Five contacts of a car charging connector are pushed into an insulator from behind. Something must keep them there when the car's pins push back. Origin: the axis of the insulator's chamber, at the tips of its two screw posts; z towards the cable; mm.

- Chamber: round, 51.8 across, with a flat 18.9 above the axis.
- Posts for 2.9 tapping screws at (17.5, 11.5) and (−17.5, −11.5), tips at z 0.
- Three power contacts: collars 12 across, barrels 5.6. Earth at (0, 0), its collar's back at z −6; line and neutral at (±16, 0), at z −3.
- Two pilot contacts at (±8, 11.2): collars 7, barrels 3, backs at z −6.
- Barrels reach z 9.5 or further. They are crimped to the cable after this part is on them, and the crimping tool needs their last 7 mm free.
- Push: up to 100 N, at worst on one contact.
- Live metal at up to 90 °C.

One plate for all five contacts means two screws instead of five fixings, and it lets the crimped set go into the insulator as a unit. At 90 °C beside live metal, under a push of 100 N, the plate must stay stiff and not burn: glass-filled PBT, V0, injection moulded.

The plate is 2.5 thick and follows the chamber with 0.3 of play, so it can only go in the right way round. It rests on the two posts. From it, five sleeves reach forward to the collars: 6 long for earth and pilots, 3 for line and neutral, whose collars lie further back.

Each sleeve is 1 smaller across than its collar and bored 0.3 over the barrel at its tightest, so uncrimped barrels pass through and collars don't. At least 7 mm of barrel stays free behind the plate for the crimp. Sleeves and bores have 1° of draft, and the screws pass through 3.2 holes.

The model, in build123d:

```python
"""Retainer."""

from math import radians, tan
from build123d import *

WALL = 3
DRAFT = 1.5
FINE_DRAFT = 0.6
CLEAR_M3 = 3.2
PLAY = 0.3
BARREL_D = 5.6
BARREL_BORE = 3.6
WELL_D = 51.8
WELL_FLAT = 18.9
WELL_DEPTH = 35.5
LAG = 3  # line and neutral are seated deeper, so that earth makes first and breaks last
POWER_WAYS = {"L_OUT": (-16, 0, LAG), "PE_OUT": (0, 0, 0), "N_OUT": (16, 0, LAG)}
PILOT_WAYS = {"CP": (8, 11.2, 0), "PP": (-8, 11.2, 0)}
POWER_SOCKET = dict(tube=13.8, pin=6, front=10, mouth=5.8, bore=6.2, relief=22, depth=24, body=9, ring=7.5, collar=12, barrel=BARREL_D, core=BARREL_BORE, slit=0.8)
PILOT_SOCKET = dict(tube=9.3, pin=3, front=20, mouth=2.8, bore=3.1, relief=10.5, depth=14, body=4.5, ring=3, collar=7, barrel=3, core=1.2, slit=0.5)
COLLAR_T = 2
CHAMBER_Z = WELL_DEPTH + WALL
RETAINER_Z = 46.5
RETAINER_T = 2.5
RETAINER_SCREWS = [(17.5, 11.5), (-17.5, -11.5)]


def lean(height, draft=DRAFT):
    return abs(height) * tan(radians(draft))


def nose(inset):
    """The type 2 well's circle and flat."""
    with BuildSketch() as sketch:
        Circle(WELL_D / 2 - inset)
        split(bisect_by=Plane.XZ.offset(inset - WELL_FLAT))
    return sketch.face()


def slab(shape, inset, z0, z1, draft=DRAFT):
    """A shape from z0 to z1, narrowing by its draft."""
    ends = [Pos(0, 0, z0) * shape(inset), Pos(0, 0, z1) * shape(inset + lean(z1 - z0, draft))]
    return Solid.make_loft([end.outer_wire() for end in ends], ruled=True)


def boss(d, bore, tip, root, draft=FINE_DRAFT):
    """A cored post whose wall thickens from its tip to its root."""
    more = lean(root - tip, draft)
    with BuildPart() as post:
        with BuildSketch(Plane.XZ):
            Polygon((bore / 2, tip), (d / 2, tip), (d / 2 + more, root), (bore and bore / 2 - more, root), align=None)
        revolve()
    return post.part


with BuildPart() as retainer:
    add(slab(nose, PLAY, 0, RETAINER_T))
    for ways, size in ((POWER_WAYS, POWER_SOCKET), (PILOT_WAYS, PILOT_SOCKET)):
        for x, y, lag in ways.values():  # sleeves bear on the contacts' collars
            tip = CHAMBER_Z + lag + COLLAR_T - RETAINER_Z
            with Locations((x, y)):
                add(boss(size["collar"] - 1, 0, tip, 0, 1))
                add(boss(size["barrel"] + PLAY, 0, RETAINER_T, tip, 1), mode=Mode.SUBTRACT)
    with Locations(RETAINER_SCREWS):
        Hole(CLEAR_M3 / 2)

result = retainer.part
```
